- Holds an equipment plate above the floor of an electrical cabinet, at each of its four fixing screws.
- Datum: upper face of the cabinet's floor, which is 1.2 mm thick. The plate above is 2 mm thick.
- An M6 × 25 cap screw passes through plate, part and floor into a threaded insert. The insert's thread runs from 4.7 to 11.2 mm below the floor's underside, and all of it must be used.
- Screw ends stand up to 5 mm out of the plate's underside and must not touch the floor.
- Clamp load 5 kN. The plate and its equipment weigh about 11 kg and shake with an engine.
- Dry, with some condensation.
- Four per machine, 1,200 a year.

Two limits set the height. Below 5 mm the plate's screw ends would touch the floor. The M6 × 25 screw sets the other: 25 − 2 − 1.2 − 11.2 = 10.6 mm, above which it no longer fills the insert's thread. I choose 9.3 mm, which leaves 4.3 mm under the screw ends and 1.3 mm of screw beyond the thread.

The part is a plain sleeve, 14 mm outside with a 6.6 mm bore. Its ring of 120 mm² takes 5 kN at 42 MPa, so the joint stays tight while the engine shakes it.

It is drilled and parted off bright bar of finished diameter, so only the bore and the two ends are cut. Free-cutting steel suits that. Tumbling takes off the burrs, and zinc plating keeps condensation from rusting it.

CAD program (build123d, mm):

```python
"""Deck spacer."""

from build123d import *

STRAP = 4
TUBE = 30
MOUNT_H = 20
BLADE_RIB = 35
SPACER_H = 9.3
SPACERS = {"eye": (18, 12.5, SPACER_H), "rod end": (21, 16.5, 14.3), "mast": (18, 12.5, 17.3), "deck": (14, 6.6, SPACER_H), "frame": (12, 8.5, TUBE), "socket": (14, 8.5, BLADE_RIB),
           "snubber": (14, 8.5, MOUNT_H + 2 * STRAP)}


def outline(corners, plane=Plane.XY):
    """A sketch through corners (u, v) or (u, v, radius)."""
    points = [c[:2] for c in corners]
    area = sum(a[0] * b[1] - b[0] * a[1] for a, b in zip(points, points[1:] + points[:1]))
    with BuildSketch() as sketch:
        Polygon(*(points if area > 0 else points[::-1]), align=None)
        for corner in corners:
            if len(corner) > 2:
                fillet(sketch.vertices().sort_by_distance((*corner[:2], 0))[0], corner[2])
    return plane * sketch.sketch


def turn(profile, mode=Mode.ADD):
    """Revolves corners (radius, z) about z."""
    revolve(outline(profile, Plane.XZ), Axis.Z, mode=mode)


def turned(profile):
    with BuildPart() as piece:
        turn(profile)
    return piece.part


kind = "deck"

d, bore, length = SPACERS[kind]

result = turned([(bore / 2, 0), (d / 2, 0), (d / 2, length), (bore / 2, length)])
```
